- Encloses the base of a bench robot; a steel frame inside carries all loads, so this takes only its own weight and a leaning hand.
- Datum: bench z = 0, robot axis at the centre, front toward -Y.
- Frame: floor plate 146 mm square; four posts with faces at y = ±68 and M2.5 cross threads at x = ±34, z = 112.
- A stop arm sweeps R64.5 up to z = 129.5. A Ø50 hub turns through the top, and the turntable above it starts at z = 135.5.
- Front and rear lids: 74 mm square, centred at z = 54, M2 screws at ±33. They need a 58 mm square opening.
- Side doors: 120 wide, 106 high, centred at z = 57, M2 screws at ±56 and ±40. Hands and boards pass a 104 x 95 opening.
- All lids lie in 3 mm deep seats.
- Indoors, black. One a year.

Four recessed openings, inward bosses and a closed roof in one piece would need a mould with slides. For a single shell, PA12 printed from powder and painted makes all of it without tooling.

The shell is 160 mm square with 2.5 mm walls and its top at z = 134, and it is lowered over the frame. Its roof lies 2 mm above the stop arm, and the Ø53 hole leaves 1.5 round the hub. It ends 0.5 above the bench, so it hangs on the posts and doesn't rock on an uneven top.

Behind each lid the wall steps inward as a frame, which keeps 2.5 mm under the 3 mm seat. Seats are 1 mm larger than their lids. Bosses of Ø7 take M2 heat-set inserts, because these screws are undone at every service. Four Ø9 pads reach to 0.1 from the posts, so the countersunk screws don't bow the wall. The top and corners are rounded to about 18 mm, and three Ø3 holes sit in the front top edge.

The model, in build123d:

```python
"""Base shell."""

from build123d import *

def corners(x, y, centre=(0, 0)):
    return [(centre[0] + i * x, centre[1] + j * y) for i in (1, -1) for j in (1, -1)]


ORIGIN = [(0, 0)]
GAP = 1.5  # between links
CLEAR = {2: 2.4, 2.5: 2.9, 3: 3.4, 4: 4.5, 5: 5.5, 6: 6.6}
SUNK_HEAD = 2.24  # ISO 10642, times the thread
WALL = 2.5
BASE_WIDTH, BASE_HEIGHT, BASE_EDGE = 160, 134, 18
HATCH_SIZE, HATCH_HEIGHT, HATCH_THICKNESS, HATCH_CORNER, HATCH_OPENING = 74, 54, 3, 5, 58
HATCH_HOLES = corners(33, 33)
EDGE_HOLES, EDGE_HOLE, EDGE_HOLE_HEIGHT = (21, 39, 57), 3, 123  # in the top edge, over the hatch
DOOR_SIZE, DOOR_OPENING, DOOR_HEIGHT, DOOR_HOLES = (120, 106), (104, 95), 57, corners(56, 40)  # a service door in each flank
POSTS, POST_DIAMETER = corners(34, 60), 16
SHELL_SCREW_HEIGHT = 112
TURNTABLE_HUB = 50
FROM_BASE = (Align.CENTER, Align.CENTER, Align.MIN)


def bore(points, diameter, mouth, end, lead=0.0, on=Plane.XY):
    """Holes along the plane's normal from one level to another, with a chamfer at the mouth."""
    with Locations(*[on.location * Pos(x, y, mouth) * Rot(0 if end > mouth else 180, 0, 0) for x, y in points]):
        Cylinder(diameter / 2, abs(end - mouth), align=FROM_BASE, mode=Mode.SUBTRACT)
        if lead:
            Cone(diameter / 2 + lead, diameter / 2, lead, align=FROM_BASE, mode=Mode.SUBTRACT)


def countersunk(points, thread, mouth, end, on=Plane.XY):
    bore(points, CLEAR[thread], mouth, end, (SUNK_HEAD * thread - CLEAR[thread]) / 2, on)


def side_of_base(turn):
    """The plane through the base's axis that faces the front (0), the rear (180) or a flank, with its origin at the middle of the hatch or door."""
    return Plane(Rot(0, 0, turn) * Pos(0, 0, DOOR_HEIGHT if turn % 180 else HATCH_HEIGHT) * Rot(90, 0, 0))


SHELL_SCREWS = [(x, SHELL_SCREW_HEIGHT - HATCH_HEIGHT) for x, y in POSTS if y > 0]
POST_FACE = POSTS[0][1] + POST_DIAMETER / 2
HATCH_SEAT = BASE_WIDTH / 2 - HATCH_THICKNESS
HATCH, DOOR = ((HATCH_SIZE, HATCH_SIZE), (HATCH_OPENING, HATCH_OPENING, HATCH_CORNER), HATCH_HOLES), (DOOR_SIZE, (*DOOR_OPENING, 1.5), DOOR_HOLES)
BASE_OPENINGS = {0: HATCH, 180: HATCH, 90: DOOR, 270: DOOR}


def rounded_box(width, bottom, top, edge):
    with BuildPart() as part:
        with BuildSketch(Plane.XY.offset(bottom)):
            RectangleRounded(width, width, edge + 0.5)
        extrude(amount=top - bottom)
        fillet(part.edges().group_by(Axis.Z)[-1], edge)
    return part.part


outside, room = rounded_box(BASE_WIDTH, 0.5, BASE_HEIGHT, BASE_EDGE), rounded_box(BASE_WIDTH - 2 * WALL, 0, BASE_HEIGHT - WALL, BASE_EDGE - WALL)
with BuildPart() as part:
    add(outside)
    add(room, mode=Mode.SUBTRACT)
    bore(ORIGIN, TURNTABLE_HUB + 2 * GAP, BASE_HEIGHT, BASE_HEIGHT - WALL)
    for turn, ((width, height), opening, holes) in BASE_OPENINGS.items():
        side = side_of_base(turn)
        with BuildSketch(side.offset(BASE_WIDTH / 2 - 1)):
            RectangleRounded(width + 6, height + 6, HATCH_CORNER + 3)
        extrude(amount=-4.5)  # the frame behind the lid
        with BuildSketch(side.offset(BASE_WIDTH / 2 - 2)):
            with Locations(*holes):
                Circle(3.5)
        extrude(amount=-6)
        with BuildSketch(side.offset(HATCH_SEAT)):
            RectangleRounded(width + 1, height + 1, HATCH_CORNER + 0.5)
        extrude(amount=HATCH_THICKNESS, mode=Mode.SUBTRACT)
        with BuildSketch(side.offset(HATCH_SEAT)):
            RectangleRounded(*opening)
        extrude(amount=-WALL, mode=Mode.SUBTRACT)
        bore(holes, 3, HATCH_SEAT, HATCH_SEAT - 6, on=side)  # for M2 heat-set inserts
    for side in (side_of_base(0), side_of_base(180)):
        with BuildSketch(side.offset(POST_FACE + 0.1)):
            with Locations(*SHELL_SCREWS):
                Circle(4.5)
        extrude(amount=BASE_WIDTH / 2 - POST_FACE - 1.1)
        countersunk(SHELL_SCREWS, 2.5, BASE_WIDTH / 2, POST_FACE, on=side)
    bore([(x, EDGE_HOLE_HEIGHT) for x in EDGE_HOLES], EDGE_HOLE, BASE_WIDTH / 2, BASE_WIDTH / 2 - 3 * WALL, on=Plane.XZ)

result = part.part
```
